Millimetres. Datum: shoulder axis, mid-body, on the split with the back half; x sideways, z up.
- Job: front of a toy robot's chest. The closed halves trap arms and head.
- Arms: shoulders at x ±35.2; 16 journal, 22 flange 2.4 to 5.4 inboard, 18 rubber ring 11.1 inboard. Stop lugs: radius 14.5, from straight behind to 60° higher, arm level. Travel 70° below level to 90° above.
- Head: upright 16 journal, shoulder z 13.6, 22 flange and 18 ring at the same depths; 34 tube above; rear half-ring stop, radius 16. Travel ±45°.
- Waist: top z −37.6; column 28 wide, 12 deep, up to z −22; flange 34 × 15, z −35.75 to −33.6; screws forward at (±7.5, −27.5).
- Back half: 2.3 screws at (±26.6, −21), (±24.6, 14.6).
- Glued trims: 2.2 pegs at (±18, −22), (±4.5, 0).
- Loads: 90 N pull on head or arm; 2 N m at stops.
- 100,000 yearly.

Everything that turns lies in the split, so each seat is a half-round opening that leaves the mould straight forward. ABS, 1.8 mm thick, suits the shell and its screws.

Each arm's flange bears behind the 1.8 mm shoulder wall. The head's flange bears under a plate 1.65 mm thick at the split. With half of 90 N, 13 mm from the front wall, its root of 34 × 2.05 mm sees about 25 MPa. Further plates inboard form the rubber rings' seats.

The stops are ribs that run forward into the shell. At a shoulder 2 N m is 154 N at 13 mm, taken on a face 3 mm deep radially.

The floor fits between the waist's top and its flange. Two bosses and upright pads meet the column 12 mm forward of the split, so the screws keep the chest from rocking. The four rear bosses stand 1 mm past the split and locate the back half. Collar and lapels are raised relief.

CAD program (CadQuery, mm):

```python
"""Torso front."""

import math
import cadquery as cq

BOTH = (1, -1)
WALL = 1.8
RIB = 1.4
DRAFT = 1.0
DEEP_DRAFT = 0.6  # plates, ribs, bosses, pilot holes and relief
PLAY = 0.2
PILOT_D = 1.8
BOSS_D = 4.8
NEST = 1.0
WAIST_TOP = 85.4
STUB_HALF, STUB_DEEP, STUB_LIP = 14, 12, 3  # the flanged stub that the torso grips
STUB_FLANGE_Z = (87.25, 89.4)
RISER_TOP = 101
WAIST_SCREWS_X = (7.5, -7.5)
WAIST_SCREW_Z = 95.5
SHOULDER_Z = 123
TORSO_ROWS = [(-41, 22.4, 27.6, 3.2, 23, 3.6), (-32, 27.4, 32, 3, 26.8, 3.6), (-24, 30.8, 35, 2.8, 29.2, 3.6), (-13, 33, 36.4, 2.6, 31.5, 3.6),
              (-3, 33.3, 34.2, 2.6, 32, 3.6), (7, 33.3, 27.6, 2.7, 30.4, 3.5), (13, 33, 20.4, 2.9, 26.2, 3.4), (17, 32, 13, 3, 19.5, 3.2),
              (19.2, 30.6, 6.8, 3, 10.5, 3.1), (20, 29.4, 2, 3, 2, 3)]
TORSO_FOOT = WAIST_TOP - SHOULDER_Z
SOCKET_R, SOCKET_X = 17.6, 35
COLLAR_OUT = [(0, -19), (8, -17.3), (14.6, -12), (21, -3), (25.5, 6.5), (28.3, 15), (29.6, 26)]  # half outlines, (x, z)
COLLAR_IN = [(0, -15.2), (7, -13.6), (12.6, -8.6), (18, -0.6), (22.2, 8), (24.8, 16), (26, 28)]
LAPEL = [(15.8, -2.6), (24.4, 8), (27.4, 25), (20, 25), (13.2, 8.2)]
COLLAR_H = 2.2
LAPEL_H = 1.1
BADGE = [(8.2, 7), (-8.2, 7), (-12, -3.3), (0, -10.8), (12, -3.3)]  # an arc through the last three
BAND_ARCH = [(-17, -40), (0, -25.6), (17, -40)]  # an arc
SCOOP_FLOOR = [(23.6, -45), (33, -20), (60, -20), (60, -45)]
BLISTER_Z, BLISTER_R, BLISTER_H = -37, 28, 1.6  # in the scoop
BAND_PEGS = ((-18, -22), (18, -22))
BADGE_PEGS = ((-4.5, 0), (4.5, 0))
PEG_HOLE_D = 2.5
GUSSETS_X, GUSSET_H = (WAIST_SCREWS_X[0], STUB_HALF + STUB_LIP + 1.1), 8  # on the torso's floor
TORSO_SCREWS = [(s * x, z) for x, z in ((26.6, -21), (24.6, 14.6)) for s in BOTH]
TORSO_PILOTS, WAIST_PILOT = (18.8, 12.8), 28  # from the parting
SPIGOT_R = 8
SPIGOT_LONG = 13.8
SPIGOT_FLANGE = (2.4, 5.4)
RING_BORE = 14
RING_CORD = 2
RING_AT = 11.1
RING_SQUEEZE = 0.25
SPIGOT_SHOULDER_X, SPIGOT_SHOULDER_Z = SOCKET_X + PLAY, 13.6
NECK_TURN, NECK_LUG_R = 45, (12.9, 16)  # each way, and the radii between which its stops bear
ARM_DOWN = 70  # from level
ARM_UP, ARM_LUG, ARM_LUG_R = 90, 60, (11.5, 14.5)  # from level, the lug's arc, and the radii between which its stops bear
NECK_R = 17


def slope(degrees):
    return math.tan(math.radians(degrees))


def group(shapes):
    """Several shapes on one stack, to be joined or cut together."""
    return cq.Workplane().newObject(list(shapes))


def oblong(x0, x1, y0, y1):
    return [(x0, y0), (x1, y0), (x1, y1), (x0, y1)]


def mirrored(half):
    return [(-x, z) for x, z in half[:0:-1]] + list(half)


def paired(sizes):
    return [size for size in sizes for _ in BOTH]


def inset(points, by):
    """The outline moved inward."""
    flat = [cq.Vector(x, y, 0) for x, y in points]
    sides = list(zip(flat, flat[1:] + flat[:1]))
    turn = math.copysign(1, sum(a.cross(b).z for a, b in sides))
    normals = [cq.Vector(a.y - b.y, b.x - a.x, 0).normalized() * turn for a, b in sides]
    out = []
    for k, p in enumerate(flat):
        m, n = normals[k - 1], normals[k]
        q = p + (m + n) * (by / (1 + m.dot(n)))
        out.append((q.x, q.y))
    return out


def faceted(near, far):
    """The flat-sided solid between two polygons."""
    sides = [(near[k - 1], near[k], far[k], far[k - 1]) for k in range(len(near))]
    faces = [cq.Face.makeFromWires(cq.Wire.makePolygon([cq.Vector(*p) for p in ring], close=True)) for ring in (near, far, *sides)]
    return cq.Solid.makeSolid(cq.Shell.makeShell(faces))


def prism(points, start, end, draft):
    """The (x, z) outline at depth start, drawn to depth end. It widens by the draft, or narrows if that is negative."""
    grown = inset(points, -(end - start) * slope(draft))
    return faceted([(x, -start, z) for x, z in points], [(x, -end, z) for x, z in grown])


def rod(at, d, start, end, draft=0):
    """A round pin or hole into the depth, d across at start; draft as for a prism."""
    long = end - start
    foot, way = cq.Vector(at[0], -start, at[1]), cq.Vector(0, -1, 0)
    if draft:
        return cq.Solid.makeCone(d / 2, d / 2 + long * slope(draft), long, foot, way)
    return cq.Solid.makeCylinder(d / 2, long, foot, way)


def turned(points, origin=(0, 0, 0), axis=(0, 0, 1)):
    """A solid of revolution from (place along the axis, radius)."""
    plane = cq.Plane(origin=origin, xDir=axis, normal=cq.Vector(*axis).cross(cq.Vector(0, 1, 0)))
    return cq.Workplane(plane).polyline(points).close().revolve(360, (0, 0, 0), (1, 0, 0)).val()


def arch(z, half, depth, n):
    """One section of a sculpted half, with fullness n and draft at both feet. It reaches 1 past the parting."""
    fine, steps = [], 200
    for k in range(steps + 1):
        t = math.pi * k / steps
        rise = abs(math.sin(t)) ** (2 / n) if 0 < k < steps else 0
        d = (depth + 1) * rise - 1
        reach = half - slope(1.5) * d
        fine.append(cq.Vector((-reach if 2 * k < steps else reach) * abs(math.cos(t)) ** (2 / n), -d, z))
    run = [0]
    for a, b in zip(fine, fine[1:]):
        run.append(run[-1] + (b - a).Length)
    points = [fine[0]]
    for k in range(1, 14):
        s = run[-1] * k / 14
        i = sum(r <= s for r in run) - 1
        points.append(fine[i] + (fine[i + 1] - fine[i]) * ((s - run[i]) / (run[i + 1] - run[i])))
    points.append(fine[-1])
    ways = [cq.Vector(slope(1.5), -way, 0) * (run[-1] / 14) for way in (1, -1)]
    curve = cq.Edge.makeSpline(points, tangents=ways, parameters=[float(k) for k in range(15)], scale=False)
    return cq.Wire.assembleEdges([curve, cq.Edge.makeLine(curve.endPoint(), curve.startPoint())])


def even(rows, count):
    """Rows at even steps, on curves that pass through the given ones and never overshoot them."""
    steps = [math.hypot(b[0] - a[0], max(abs(v - u) for u, v in zip(a[1:], b[1:]))) for a, b in zip(rows, rows[1:])]
    rates = [[(v - u) / h for u, v in zip(a, b)] for a, b, h in zip(rows, rows[1:], steps)]
    slopes = [rates[0], *([2 * p * q / (p + q) if p * q > 0 else 0 for p, q in zip(a, b)] for a, b in zip(rates, rates[1:])), rates[-1]]
    out = []
    for i in range(count):
        s, k = i * sum(steps) / (count - 1), 0
        while k < len(steps) - 1 and s > steps[k]:
            s, k = s - steps[k], k + 1
        t, h = s / steps[k], steps[k]
        out.append([(1 + 2 * t) * (1 - t) ** 2 * a + t * (1 - t) ** 2 * h * p + t * t * (3 - 2 * t) * b + t * t * (t - 1) * h * q
                    for a, b, p, q in zip(rows[k], rows[k + 1], slopes[k], slopes[k + 1])])
    return out


def bosses(spots, deep):
    """What a screw joint adds inside the half that the screws bite into."""
    return [rod(at, BOSS_D, -NEST, deep, DEEP_DRAFT) for at in spots]


def finish_bosses(body, spots, depths):
    """Each boss stands proud of the parting, to locate the other half. Its pilot hole cores it down to the wall."""
    body = body.union(group(rod(at, BOSS_D - PLAY, -NEST, 0.5) for at in spots))
    return body.cut(group(rod(at, PILOT_D, -NEST, deep, -DEEP_DRAFT) for at, deep in zip(spots, depths)))


def torso_form(wall=0):
    """The front half of the torso's body, reaching 1 past the parting; wall moves its surface inward."""
    middle, top, foot = -10, TORSO_ROWS[-1][0], TORSO_ROWS[0][0]
    wide, deep = (max(r[k] for r in TORSO_ROWS) for k in (1, 2))
    sections = []
    for row in even(TORSO_ROWS, 26):
        z = row[0] - wall * max(row[0] - middle, 0) / (top - middle)
        inward = wall * (1 + 0.45 * (max(middle - z, 0) / (middle - foot)) ** 2)
        sections.append(arch(z, row[1] * (1 - inward / wide), row[2] * (1 - inward / deep), row[3]))
    return cq.Workplane(obj=cq.Solid.makeLoft(sections))


def torso_body(wall=0):
    """The same, closed at the waist by a floor that is drafted from the parting."""
    z = TORSO_FOOT + wall
    below = (cq.Workplane("YZ")
             .polyline([(5, z - 5 * slope(DRAFT)), (-60, z + 60 * slope(DRAFT)), (-60, -50), (5, -50)]).close()
             .extrude(50, both=True))
    return torso_form(wall).cut(below).cut(waist_scoop(wall))


def waist_scoop(wall):
    """The arched recess at the foot of the chest, with a blister in it."""
    (half, foot), top = BAND_ARCH[-1], BAND_ARCH[1][1]
    r = (half ** 2 + (top - foot) ** 2) / (2 * (top - foot))
    floor = cq.Workplane("YZ").polyline([(wall - d, z) for d, z in SCOOP_FLOOR]).close().extrude(30, both=True)
    (d0, z0), (d1, z1) = SCOOP_FLOOR[:2]
    tilt, sunk = math.atan2(d1 - d0, z1 - z0), BLISTER_R - BLISTER_H
    deep = d0 + (BLISTER_Z - z0) * math.tan(tilt) - sunk * math.cos(tilt)
    blister = cq.Workplane("YZ", origin=(0, -deep, BLISTER_Z + sunk * math.sin(tilt))).sphere(BLISTER_R - wall)
    return floor.intersect(group([rod((0, top - r), 2 * (r - 0.6 + wall), 15, 45, DRAFT)])).cut(blister)


def socket(hand, wall=0):
    """The round seat of a shoulder."""
    r, x = SOCKET_R - wall, SOCKET_X - wall
    return turned([(24, 0), (24, r), (x - 1, r), (x - 0.3, r - 0.7), (x, 6), (x, 0)], axis=(hand, 0, 0))


def torso_bearings():
    """Plates that carry the spigots of neck and shoulders, and gussets round the waist's flange"""
    ring = (RING_AT - 1.05, RING_AT + 1.05)
    ribs = [prism(oblong(-NECK_R, NECK_R, SPIGOT_SHOULDER_Z - SPIGOT_FLANGE[0] + PLAY + 0.2, SPIGOT_SHOULDER_Z - PLAY - 0.15), -1, 40, DEEP_DRAFT),
            prism(oblong(-12, 12, SPIGOT_SHOULDER_Z - ring[1], SPIGOT_SHOULDER_Z - ring[0]), -1, 40, DEEP_DRAFT)]
    for s in BOTH:
        ribs.append(prism(oblong(s * (SPIGOT_SHOULDER_X - ring[1]), s * (SPIGOT_SHOULDER_X - ring[0]), -11, 13), -1, 40, DEEP_DRAFT))
        x, z = TORSO_SCREWS[0]
        ribs.append(prism(oblong(s * x, s * 36, z - 1.6, z + 1.6), -1, 40, DEEP_DRAFT))
        for x, start in zip(GUSSETS_X, (STUB_DEEP + STUB_LIP + 2 * PLAY, -1)):
            ribs.append(prism(oblong(s * x - RIB / 2, s * x + RIB / 2, TORSO_FOOT, TORSO_FOOT + WALL + GUSSET_H), start, 40, DEEP_DRAFT))
    return ribs


def waist_posts():
    """In the chest: the riser is screwed against two bosses and their upright pads"""
    low, z, top = (z - SHOULDER_Z for z in (STUB_FLANGE_Z[1] + 2 * PLAY, WAIST_SCREW_Z, RISER_TOP))
    posts = []
    for x in WAIST_SCREWS_X:
        posts.append(rod((x, z), BOSS_D, STUB_DEEP, 40, DEEP_DRAFT))
        posts.append(prism(oblong(x - RIB / 2 - 0.1, x + RIB / 2 + 0.1, low, top), STUB_DEEP, 40, DEEP_DRAFT))
    return posts


def stop_rib(plane, radii, angle, start, end):
    """A rib whose end face lies on a radius, at that angle from the plane's x. It runs along the plane's y into the wall."""
    inner, outer = ((r * math.cos(math.radians(angle)), r * math.sin(math.radians(angle))) for r in radii)
    spread = math.copysign(30 * slope(DEEP_DRAFT), inner[0])
    lift = math.copysign(30 * slope(DEEP_DRAFT), end - start)
    near = [plane.toWorldCoords((*p, h)) for p, h in ((inner, start), (outer, start), (outer, end), (inner, end))]
    far = [p + plane.yDir * 30 + plane.xDir * (u * spread) + plane.zDir * (v * lift)
           for p, u, v in zip(near, (-1, 1, 1, -1), (-1, -1, 1, 1))]
    return cq.Solid.makeLoft([cq.Wire.makePolygon(near, close=True), cq.Wire.makePolygon(far, close=True)], True)


def torso_stops():
    """In the front half: the ends of the shoulders' and the neck's travel. Each takes 2 N m"""
    across = cq.Plane(origin=(0, 0, 0), xDir=(0, 0, 1), normal=(1, 0, 0))
    upright = cq.Plane(origin=(0, 0, 0), xDir=(1, 0, 0), normal=(0, 0, -1))
    inside, neck = SPIGOT_SHOULDER_X - SPIGOT_FLANGE[1], SPIGOT_SHOULDER_Z - SPIGOT_FLANGE[1]
    return [*(stop_rib(across, ARM_LUG_R, angle, s * inside, s * (SOCKET_X + 1)) for angle in (ARM_DOWN + ARM_LUG - 90, 270 - ARM_UP) for s in BOTH),
            *(stop_rib(upright, NECK_LUG_R, angle, -neck, 1 - SPIGOT_SHOULDER_Z) for angle in (NECK_TURN, 180 - NECK_TURN))]


def spigot_bore(origin, inward):
    """The plain bearing and the friction ring's seat for one spigot."""
    seat = RING_BORE / 2 + RING_CORD - RING_SQUEEZE
    r = SPIGOT_R + 0.15
    return turned([(-6, 0), (-6, r), (7, r), (8, seat), (SPIGOT_LONG, seat), (SPIGOT_LONG, 0)], origin, inward)


def torso_openings():
    """The chest's floor butts against the stub."""
    profile = [(-1, -34), (STUB_DEEP, -34.3), (STUB_DEEP, -70), (-1, -70.3)]
    stub = faceted(*([(s * (STUB_HALF + PLAY - d * slope(DEEP_DRAFT)), -d, z) for d, z in profile] for s in BOTH))
    return [*(spigot_bore((s * SPIGOT_SHOULDER_X, 0, 0), (-s, 0, 0)) for s in BOTH),
            spigot_bore((0, 0, SPIGOT_SHOULDER_Z), (0, 0, -1)),
            turned([(SPIGOT_SHOULDER_Z - 0.1, 0), (SPIGOT_SHOULDER_Z - 0.1, NECK_R + 0.3), (50, NECK_R + 0.3), (50, 0)]),
            stub]


def chest_region(half, draft, start=-0.5):
    points = mirrored(half)
    grown = inset(points, -(45 - start) * slope(draft))
    return (cq.Workplane("XZ", origin=(0, -start, 0)).spline(points).close()
            .workplane(offset=45 - start).spline(grown).close()
            .loft(ruled=True))


def badge_region(by, start, end):
    """The badge's outline, grown and drawn from one depth to another."""
    a, b, c, middle, e = inset(BADGE, -by)
    return (cq.Workplane("XZ", origin=(0, -start, 0))
            .moveTo(*a).lineTo(*b).lineTo(*c).threePointArc(middle, e).close()
            .extrude(end - start))


def torso_half(relief):
    room = (torso_body(WALL)
            .union(group(socket(s, WALL) for s in BOTH))
            .cut(group(torso_bearings()))
            .cut(group(torso_stops() + waist_posts()))
            .cut(group(bosses(TORSO_SCREWS, 45))))
    half = torso_body().union(group(socket(s) for s in BOTH))
    for feature in relief:
        half = half.union(feature)
    return (half
            .intersect(cq.Workplane("XZ").rect(600, 600).extrude(300))
            .cut(room)
            .cut(group(torso_openings())))


def peg_holes(spots, start=20):
    return [rod(at, PEG_HOLE_D, start, 50) for at in spots]


collar = torso_form(-COLLAR_H).intersect(chest_region(COLLAR_OUT, -DEEP_DRAFT).cut(chest_region(COLLAR_IN, DEEP_DRAFT, -2)))
lapels = [torso_form(-LAPEL_H).intersect(group([prism([(s * x, z) for x, z in LAPEL], -0.5, 40, -DEEP_DRAFT)])) for s in BOTH]
frame = torso_form(-1.6).intersect(badge_region(1.6, 20, 45).cut(badge_region(PLAY, 19, 46)))

torso = (torso_half([*lapels, collar, frame])
         .cut(group(peg_holes(BAND_PEGS + BADGE_PEGS, 26)))
         .cut(group(rod((x, WAIST_SCREW_Z - SHOULDER_Z), PILOT_D, STUB_DEEP, WAIST_PILOT, -DEEP_DRAFT) for x in WAIST_SCREWS_X)))

result = finish_bosses(torso, TORSO_SCREWS, paired(TORSO_PILOTS))
```
